- Top cross plate of a robot's torso frame; the head turns on it. 50 a year.
- Datum: the head's turning axis, at the plate's underside; x across, y to the rear.
- Two upright frame plates, 6 mm thick, inner faces at y ±56. Each has an open slot 30.3 mm wide and 12.15 mm high for this plate, and 5.5 mm holes at x ±30, z 6.
- Turning servo: stands on top, M3 threads in its foot at x −5 and 25, y 0.
- Bearing sleeve round the servo: 94 mm outside, pilot holes for 2.9 mm screws at y ±50.
- Head cables rise behind the servo, near y 32; a bundle with plug needs 18 mm.
- A push of 50 N on the head acts 180 mm above the plate.

Threads set the thickness here, not bending. The frame plates are screwed into this plate's edges with M5, and 12 mm leaves 3.5 mm on each side of the thread. A push on the head gives 50 × 180 = 9,000 N mm. Across the cable hole 64 mm of width remains, so the stress is at most 9,000 / (64 × 12² / 6) = 6 MPa.

The plate is laser-cut from 6061-T6, 84 mm wide and 112 mm between the frame plates. A 30 mm tenon on each edge enters the frame's slot and places it; it stops 0.5 mm short of the outer face, so nothing stands out.

Four 3.4 mm holes take the screws of servo and sleeve from below. The sleeve's screws sit 100 mm apart in the direction of a push from the front. A 20 mm hole at y 32 passes the cables.

CAD program (CadQuery, mm):

```python
"""Neck plate."""

import cadquery as cq

PITCH = {2: 0.4, 2.5: 0.45, 3: 0.5, 4: 0.7, 5: 0.8, 6: 1, 8: 1.25, 10: 1.5, 12: 1.75}
CLEAR = {2: 2.4, 2.2: 2.6, 2.5: 2.9, 2.9: 3.4, 3: 3.4, 4: 4.5, 4.2: 4.8, 5: 5.5, 6: 6.6, 8: 9, 10: 11, 12: 13.5}
FRAME_W = 112
FRAME_T = 6
SEAT_T = 12
TENON = 30
SERVO = (40, 21, 43)
SERVO_AXIS = 10
SLEEVE_SCREWS = 100

FRAME_FACE = FRAME_W / 2 + FRAME_T


def edge_threads(pitch, m=5, thread=12):
    """Cutters for the blind tapped holes in both edges."""
    core = (m - PITCH[m]) / 2
    depth = thread + 2 * PITCH[m]
    line = [(0, 0), (m / 2, 0), (m / 2, thread), (core, thread), (core, depth), (0, depth + 0.6 * core)]
    return (
        cq.Workplane("XY", origin=(pitch / 2, -FRAME_W / 2, SEAT_T / 2))
        .polyline(line)
        .close()
        .revolve(360, (0, 0), (0, 1))
        .mirror("YZ", union=True)
        .mirror("XZ", union=True)
    )


def cross_plate(half, pitch):
    """A tenon on each edge places it in the frame plates."""
    end = FRAME_FACE - 0.5
    tenons = cq.Workplane("XY").rect(TENON, 2 * end).extrude(SEAT_T).edges("|Z").fillet(1)
    plate = cq.Workplane("XY").rect(2 * half, FRAME_W).extrude(SEAT_T)
    return plate.union(tenons).cut(edge_threads(pitch))


def neck_plate():
    return (
        cross_plate(42, 60)
        .faces(">Z")
        .workplane(origin=(0, 0, 0))
        .pushPoints([(-5, 0), (SERVO[0] - SERVO_AXIS - 5, 0)])
        .hole(CLEAR[3])
        .pushPoints([(0, SLEEVE_SCREWS / 2), (0, -SLEEVE_SCREWS / 2)])
        .hole(CLEAR[2.9])
        .pushPoints([(0, 32)])
        .hole(20)
    )


result = neck_plate()
```
